- One screw holds the side skirt of a mower's sheet metal cover. This part gives that screw its thread.
- Datum: the screw's axis, M6, horizontal and square to the skirt.
- It stands on a level steel flange 22 mm below the axis. The flange is flat from 17 mm inside the skirt's inner face to 1 mm outside it.
- The skirt is 2 mm thick and lies flat against the part. The screw is 12 mm long.
- The cover weighs about 3 kg and has four screws. Shaking at an assumed 5 g puts about 40 N on each.
- Dealers take the cover off often. Outdoor use.
- Yearly need: 600.

The load is small, so the thread decides the thickness. A 6 mm plate of S235 gives M6 six full turns at 1 mm pitch, enough for a screw that dealers undo again and again. The 12 mm screw passes the 2 mm skirt and still reaches through the plate. A nut behind would need a second hand under the cover.

The outline is laser-cut: 30 mm wide at the foot, 20 at the top and 32 high, with the upper corners rounded to 6 mm. The wide foot gives the weld length. With 40 N at 22 mm height, the foot sees 0.9 N m on 30 x 6²/6 = 180 mm³, or 5 MPa.

The 6 mm plate stands wholly on the flat of the flange, clear of its bend. The thread is tapped before welding and masked when the part is powder coated.

The part in FreeCAD (millimetres):

```python
"""Cover lug. The origin lies on the screw's axis, midway through the plate; z runs along that axis and y points up."""

import FreeCAD as App
import Part
from FreeCAD import Vector

PLATE = 6
WALL_TOP = 360
COVER_SCREW = (240, 382)

foot = WALL_TOP - COVER_SCREW[1]
corners = [(15, foot), (10, 10), (-10, 10), (-15, foot)]
points = [Vector(x, y, -PLATE / 2) for x, y in corners]
outline = Part.Face(Part.makePolygon(points + points[:1]))
lug = outline.extrude(Vector(0, 0, PLATE))

# Round the two upper corners
upper_corners = [e for e in lug.Edges if abs(e.CenterOfMass.z) < 0.001 and e.CenterOfMass.y > 0]
lug = lug.makeFillet(6, upper_corners)

lug = lug.cut(Part.makeCylinder(6 / 2, PLATE + 2, Vector(0, 0, -PLATE / 2 - 1)))  # M6

result = lug
Part.show(result)
```
